Lower plate of a robot's front or rear touch bumper. Datum: middle of the bumper's face, y into the robot.

- Three 105 mm segments, with frames at (0, 0) and (±106.5, 26.5), the outer two turned 27 degrees back. In each frame:
  - guide blocks on M3 screws at (±37.7, 16);
  - a switch on two M2 screws 6.5 apart, middle at (4.9, 10.7), turned 4 degrees, to be set over 2.5 mm fore and aft;
  - the segment's back is at y = 1.5. It must stop after 2 mm at its middle, yet rock freely about either pin, at x = ±30, until then.
- M3 screws from an upper plate also at (±50.5, 37.5) and (±101, 52.5).
- Hangs under the floor, on M3 screws at (±25, 57) and (±68, 60.5). The floor's edge is at y = 52 out to x = ±71, then slants back to y = 66 at x = ±100.5, where its sides begin.
- Wheels: beyond x = ±110, stay ahead of y = 68.
- 500 N on the middle segment.

All the work is in the outline and hole pattern, so this is one laser-cut 5052 plate, tumbled afterwards. It is 3 mm thick to give the M3 screws from above six turns of thread, which saves loose nuts under the segments.

The front edge does the stopping. Behind each segment's middle is a nose at y = 3.5, 1.9 mm wide. From there the edge falls away by 2 in 31, the slope of a segment that pivots on its far pin. Its end can then go deeper while its middle still reaches the nose. Even if this plate took all 500 N, the nose would see about 90 MPa.

Slots 2.2 mm wide let each switch slide over its 2.5 mm. At the back a tongue reaches to y = 67, under the floor, with four clearance holes. The outer ends are trimmed to about y = 62, ahead of the wheels.

The part in build123d (millimetres):

```python
"""End carrier."""

import math
from build123d import *

CLEAR = {2: 2.4, 2.5: 2.9, 3: 3.4, 4: 4.5, 5: 5.5}  # clearance holes
LOWER_T = 3
SEGMENT_T = 1.5
SEGMENT_X, SEGMENT_Y, SEGMENT_TURN = 106.5, 26.5, 27
TRAVEL, NOSE_W = 2, 2  # at the middle of a segment, where a nose on the carriers stops it
PIN_X = 30
GUIDE_SCREW, GUIDE_Y = 37.7, 16
SWITCH_PITCH = 6.5
SWITCH_TILT = 4
LEVER_PRESSED = (5.4, 6.1)  # the lever's tip from the switch's holes: it switches at 6.4, and may go to 5.8
SWITCH_SLOT, SWITCH_SET = 2.2, (-0.5, 2)  # each switch is set in two slots, forward or back, to where its own lever trips
CARRIER_EDGE = [(50, 12.5), (40, 19.5), (25, 19.5), (24.5, 27), (14, 33), (-6, 34.5)]  # along an outer segment
CARRIER_SPACERS = [(50.5, 37.5), (101, 52.5)]
NOSE_SCREWS = [(25, 57), (68, 60.5)]


def turned(point, degrees):
    c, s = math.cos(math.radians(degrees)), math.sin(math.radians(degrees))
    return point[0] * c - point[1] * s, point[0] * s + point[1] * c


def both(*points):
    """The points and their images across the y axis."""
    return list(dict.fromkeys((s * x, y) for x, y in points for s in (1, -1)))


def whole(half):
    """An outline from its right half."""
    right = [p for p in half if p[0]]
    return right + [(-x, y) for x, y in reversed(right)]


def outline(points, radius=0):
    """A face through the points, with rounded corners."""
    if sum(a[0] * b[1] - a[1] * b[0] for a, b in zip(points, points[1:] + points[:1])) < 0:
        points = points[::-1]
    with BuildSketch(mode=Mode.PRIVATE) as sketch:
        Polygon(*points, align=None)
        if radius:
            fillet(sketch.vertices(), radius)
    return sketch.sketch


def holes(points, d):
    with Locations(*points):
        Hole(d / 2)


def on_segment(side, *points):
    """Points given along the middle (0) or an outer (1, -1) segment, in the unit."""
    return [(side * SEGMENT_X + x, abs(side) * SEGMENT_Y + y) for x, y in (turned(p, side * SEGMENT_TURN) for p in points)]


def on_segments(*points):
    return [p for side in (-1, 0, 1) for p in on_segment(side, *points)]


def on_switch(*points):
    """Points given from a switch's holes, along its segment. The pressed lever's tip lies on the nose."""
    return [(x, STOP_EDGE + y) for x, y in (turned((LEVER_PRESSED[0] - a, LEVER_PRESSED[1] - b), SWITCH_TILT) for a, b in points)]


STOP_EDGE = SEGMENT_T + TRAVEL
ROCKED = (CARRIER_EDGE[0][0], STOP_EDGE + TRAVEL * (CARRIER_EDGE[0][0] - NOSE_W / 2) / (PIN_X + NOSE_W / 2))
CARRIER_FRONT = [(NOSE_W / 2, STOP_EDGE), ROCKED] + on_segment(1, (-ROCKED[0], ROCKED[1]), (-NOSE_W / 2, STOP_EDGE), (NOSE_W / 2, STOP_EDGE), ROCKED)
GUIDE_SCREWS = on_segments(*both((GUIDE_SCREW, GUIDE_Y)))
SWITCH_SCREWS = both((SWITCH_PITCH / 2, 0))
SET_RANGE = SWITCH_SET[1] - SWITCH_SET[0]
SET_MIDDLES = [Location(on_segment(side, *on_switch((0, -sum(SWITCH_SET) / 2)))[0], (0, 0, side * SEGMENT_TURN + SWITCH_TILT)) for side in (-1, 0, 1)]
tongue = [(96, 67)]
screws = NOSE_SCREWS

with BuildPart() as carrier:
    extrude(outline(whole(CARRIER_FRONT + on_segment(1, *CARRIER_EDGE[:5]) + tongue), 2), amount=LOWER_T)
    holes(GUIDE_SCREWS + both(*CARRIER_SPACERS), 3)
    holes(both(*screws), CLEAR[3])
    with BuildSketch():
        with Locations(*[middle * Location(point) for middle in SET_MIDDLES for point in SWITCH_SCREWS]):
            SlotCenterToCenter(SET_RANGE, SWITCH_SLOT, rotation=90)
    extrude(amount=LOWER_T, mode=Mode.SUBTRACT)

result = carrier.part
```
